This cover closes a belt drive and a cable coil on the rear face of a welding robot's elbow against dust, splashes and spatter (IP54), and comes off for belt changes; 500 are made a year. Taking the centre of the roll axis on that machined face as datum, with the motor on the minus side, the face has M4 threads at (45, ±47), (−40, ±51) and (−101, ±55) mm; the coil's round tray is 108 mm across and stands 45 mm out, the motor shaft at (−78.3, 0) stands 30 mm out, and the motor's plate, 60 wide, 86 high and 5 thick, is centred on that shaft and shifts 2 mm either way. A 46 mm pipe on the axis turns 180° each way and ends 54 mm out, its wiper seats in a 52 mm hole, and a cable connector begins 62 mm out.

Two heights sit under one lid, so I follow them. The main roof is 36 mm from the face, with its inside 3 mm beyond the motor shaft. Only over the tray does a dome rise, to 49 mm, with about 0.5 mm of room round the tray's outer end and 1 mm behind it. The pipe's end therefore still stands clear of it, and the dome's top carries the wiper's 52 mm hole.

V0-grade ABS does not keep burning when spatter hits it, and a mould forms roof, dome and screw seats in one shot. Walls are 3 mm and the main sides have 3° of draft.

Four screws sit in wells sunk through the roof, with bosses round them inside. At the motor end a boss inside the wall would hit the motor's plate, so the last two screws go through a 2.6 mm flange outside. All six holes take steel sleeves. The rim stays 1.4 mm off the face, over a 2 mm foam strip.

The part in CadQuery (millimetres):

```python
"""Belt cover. The datum, where the roll axis meets the machined face, lies at (96, 0, 182); across the face run y and z, and the cover stands out toward -x."""

import math
import cadquery as cq

ELBOW_RISE = 182
ROLL = (0, ELBOW_RISE)


def grid(us, vs, at=(0, 0)):
    return [(at[0] + u, at[1] + v) for u in us for v in vs]


def oblong(u0, u1, v0, v1, r):
    """The four corner circles of a rounded rectangle."""
    return [(u1 - r, v0 + r, r), (u1 - r, v1 - r, r), (u0 + r, v1 - r, r), (u0 + r, v0 + r, r)]


DRAFT = 1.5
COVER_WALL = 3
COVER_ROUND = 1.5
FOAM_GAP = 1.4
HEAD_BACK = 96
BELT_COVER = [(u, ELBOW_RISE + v, r) for u, v, r in ((30, -32, 30), (30, 32, 30), (-32, 32, 30), (-102, 37, 12), (-102, -37, 12), (-32, -32, 30))]
BELT_COVER_TOP, BELT_COVER_SCREWS = 60, [(u, ELBOW_RISE + v) for u, v in ((45, 47), (-40, 51), (-40, -51), (45, -47))]
BELT_FLANGE, BELT_FLANGE_SCREWS = oblong(-116.5, -88, ELBOW_RISE - 61, ELBOW_RISE + 61, 6), grid((-101,), (-55, 55), ROLL)
COIL_R = 52
COIL_X = (50, 70)
TRAY_WALL = 2
WIPER_HOLE = 52


def level(x):
    return cq.Workplane("YZ", origin=(x, 0, 0))


def outline(circles, x, inset=0):
    """The wire drawn taut round circles (u, v, r), listed anticlockwise."""
    circles = [(u, v, r - inset) for u, v, r in circles]
    if len(circles) == 1:
        u, v, r = circles[0]
        return level(x).moveTo(u, v).circle(r).val()
    normals = [
        math.atan2(q[1] - p[1], q[0] - p[0]) - math.acos((p[2] - q[2]) / math.dist(p[:2], q[:2]))
        for p, q in zip(circles, circles[1:] + circles[:1])
    ]

    def on(k, t):
        u, v, r = circles[k]
        return (u + r * math.cos(t), v + r * math.sin(t))

    path = level(x).moveTo(*on(0, normals[-1]))
    for k, out in enumerate(normals):
        into = normals[k - 1]
        sweep = (out - into) % math.tau
        if k:
            path = path.lineTo(*on(k, into))
        path = path.threePointArc(on(k, into + sweep / 2), on(k, out))
    return path.close().val()


def slab(circles, widest, end, edge=0, draft=DRAFT, inset=0):
    """An outline drawn with draft from its widest level to its end, with rounded edges there."""
    wires = [outline(circles, x, inset + abs(x - widest) * math.tan(math.radians(draft))) for x in sorted((widest, end))]
    solid = cq.Workplane(obj=cq.Solid.makeLoft(wires, True))
    return solid.faces("<X").edges().fillet(edge) if edge else solid


COVER_SEAT = 4
COVER_SLEEVE = 5.8

skin = slab(BELT_COVER, HEAD_BACK - FOAM_GAP, BELT_COVER_TOP, edge=7, draft=3)
room = slab(BELT_COVER, HEAD_BACK, BELT_COVER_TOP + COVER_WALL, edge=4, draft=3, inset=COVER_WALL)

dome, (top, floor) = [(*ROLL, COIL_R + TRAY_WALL + 1)], COIL_X  # over the coil tray
dome_r = COIL_R + TRAY_WALL + 1 + COVER_WALL
skin = skin.union(slab(dome, floor - 2, top - COVER_WALL, edge=COVER_ROUND + COVER_WALL, inset=-COVER_WALL))
# the foot of the dome, all round
skin = (
    skin.edges()
    .filter(
        lambda e: all(
            p.x > BELT_COVER_TOP - 1 and math.hypot(p.y, p.z - ELBOW_RISE) < dome_r
            for p in (e.startPoint(), e.endPoint())
        )
    )
    .fillet(COVER_ROUND)
)

# a pocket for each screw head, with a boss round it inside
for p in BELT_COVER_SCREWS:
    skin = skin.cut(slab([(*p, 5.4)], BELT_COVER_TOP - 1, HEAD_BACK - COVER_SEAT, draft=1))
    room = room.cut(slab([(*p, 8.4)], BELT_COVER_TOP - 1, HEAD_BACK + 2, draft=1))

skin = skin.union(slab(BELT_FLANGE, HEAD_BACK - FOAM_GAP, HEAD_BACK - COVER_SEAT, edge=1, draft=3))
# where the flange meets the cover's wall
skin = skin.edges(
    cq.selectors.BoxSelector(
        (HEAD_BACK - COVER_SEAT - 1, -115, ELBOW_RISE - 52),
        (HEAD_BACK - 1, -87, ELBOW_RISE + 52),
    )
).fillet(COVER_ROUND)

room = room.union(slab(dome, floor - 2, top, edge=COVER_ROUND))

sleeve_holes = (
    level(HEAD_BACK - COVER_SEAT - 1)
    .pushPoints(BELT_COVER_SCREWS + BELT_FLANGE_SCREWS)
    .circle((COVER_SLEEVE - 0.04) / 2)
    .extrude(COVER_SEAT + 2)
)
wiper_hole = level(top - COVER_WALL - 1).moveTo(*ROLL).circle(WIPER_HOLE / 2).extrude(COVER_WALL + 2)

result = skin.cut(room).cut(sleeve_holes).cut(wiper_hole)
```
